Design the pinion that joins the first two reductions of a thin servo: it turns, greased, on a fixed 1.2 mm pin at up to 5,460 rpm and passes on 14 mN m at stall. Heights count from the floor on which it runs: it carries a wheel from 0.2 to 0.9 mm, with a 2.5 mm hole and two opposite keys 0.15 mm high, shaped to a gap between module 0.3 teeth, and drives a 28-tooth wheel (module 0.3, 20°, shift −0.5) that lies from 1.5 to 2.6 mm, at 5.4 mm centres and 3.5:1. The next gear on the pin rests on it at 2.8 mm; the yearly need is 3,000.

Eight teeth give 3.5:1, shifted by +0.5 to strengthen the roots and suit the wheel. Between the 1.95 mm root circle and the 1.205 mm bore only 0.37 mm of metal is left, and the bore is also the bearing. I therefore use 16MnCr5, case-hardened.

The blank is turned and the teeth are hobbed through its whole length. Where the wheel sits the blank is slimmer, which leaves stub teeth, 2.51 mm across the tips. These centre the 2.5 mm hole with a light press, and the keys drop into two opposite gaps and carry the torque. A lead-in starts the press, and the full teeth above form the shoulder that the wheel stops against.

A nose 1.8 mm across and 0.2 mm high takes the thrust and keeps the wheel off the floor. The overall length of 2.8 mm sets the height of the next gear.

CAD program (build123d, mm):

```python
"""First pinion."""

from math import acos, cos, pi, radians, sin, tan
from build123d import *

MODULE, PRESSURE_ANGLE = 0.3, 20  # the first stages too have the finest hob's module
BACKLASH = 0.01
WHEEL_COAT = 0.025
FAST_PINION, FAST_WHEEL = (8, 0.5, 3.2, BACKLASH), (28, -0.5, 8.7, BACKLASH + WHEEL_COAT)
FIRST_FACE = 0.7
SECOND_FACE = 1.1
WHEEL_GAP = 0.4
NOSE_H = 0.2
NOSE_WALL = 0.3
ROOT_ROUNDING = 0.2  # on the diameter
FAST_SEAT = 2.5
FAST_KEYS = 2
STUB_GRIP, STUB_LEAD, STUB_LEAD_L = 0.01, 0.15, 0.25  # a pinion's stub teeth are so much larger across their tips, which centre the wheel; their lead-in
PIN_A_D = 1.2
PIN_PLAY = 0.005
PIN_CHAMFER = 0.1
UNDER_DECK = 2.3
LOW_DECK = UNDER_DECK + 1.3
HIGH_DECK = LOW_DECK + NOSE_H + FIRST_FACE + WHEEL_GAP
THIRD_Z = HIGH_DECK + SECOND_FACE + WHEEL_GAP


def root_d(gear):
    teeth, shift, *_ = gear
    return MODULE * (teeth - 2.5 + 2 * shift)


def polar(radius, angle):
    return radius * cos(angle), radius * sin(angle)


def flank(gear, outer_d):
    """One involute flank from root to tip, as (radius, angle from the tooth's middle)."""
    teeth, shift, _, thinning = gear
    inner_d = root_d(gear) + ROOT_ROUNDING
    alpha = radians(PRESSURE_ANGLE)
    base = MODULE * teeth / 2 * cos(alpha)
    half = (pi / 2 + 2 * shift * tan(alpha) - thinning / MODULE) / teeth + tan(alpha) - alpha
    radii = [inner_d / 2 + (outer_d - inner_d) / 2 * k / 4 for k in range(5)]
    rolls = [acos(min(base / r, 1)) for r in radii]
    return [(r, half - tan(roll) + roll) for r, roll in zip(radii, rolls)]


def teeth_sketch(gear, outer_d=None):
    """Section of a spur gear with rounded roots and one tooth on +X."""
    teeth, _, tip, _ = gear
    points = flank(gear, outer_d or tip)
    (inner, at_root), (outer, at_tip) = points[0], points[-1]
    pitch = 2 * pi / teeth
    with BuildSketch() as section:
        with BuildLine():
            for middle in (k * pitch for k in range(teeth)):
                Spline([polar(r, middle - half) for r, half in points])
                ThreePointArc(polar(outer, middle - at_tip), polar(outer, middle), polar(outer, middle + at_tip))
                Spline([polar(r, middle + half) for r, half in reversed(points)])
                ThreePointArc(polar(inner, middle + at_root), polar(root_d(gear) / 2, middle + pitch / 2), polar(inner, middle + pitch - at_root))
        make_face()
    return section.sketch


def pinion_profile(gear, length, face, seat, top_nose, pin):
    """Turned outline of a pinion as (radius, height): thrust nose, lead-in, stub teeth for the wheel, full teeth."""
    nose, stub, tip, shoulder = pin / 2 + NOSE_WALL, (seat + STUB_GRIP) / 2, gear[2] / 2, NOSE_H + face
    top = [(nose, length - top_nose), (nose, length)] if top_nose else []
    return [(nose, 0), (nose, NOSE_H), (stub - STUB_LEAD, NOSE_H), (stub, NOSE_H + STUB_LEAD_L), (stub, shoulder), (tip, shoulder), (tip, length - top_nose), *top]


def make_pinion(gear, length, face, seat, top_nose, pin):
    """A pinion that carries a wheel of this face and seat, and runs greased on a fixed pin."""
    with BuildPart() as pinion:
        with BuildSketch(Plane.XZ):
            Polygon((0, 0), *pinion_profile(gear, length, face, seat, top_nose, pin), (0, length), align=None)
        revolve(axis=Axis.Z)
        extrude(teeth_sketch(gear, outer_d=gear[2] + 0.02), amount=length, mode=Mode.INTERSECT)
        with Locations(Plane.YX):
            CounterSinkHole((pin + PIN_PLAY) / 2, pin / 2 + PIN_CHAMFER, length, 90)
    return pinion.part


WHEEL_1 = (FAST_WHEEL, FIRST_FACE, FAST_SEAT, FAST_PINION, FAST_KEYS)
PINION_1 = (FAST_PINION, THIRD_Z - LOW_DECK, *WHEEL_1[1:3], 0, PIN_A_D)

result = make_pinion(*PINION_1)
```
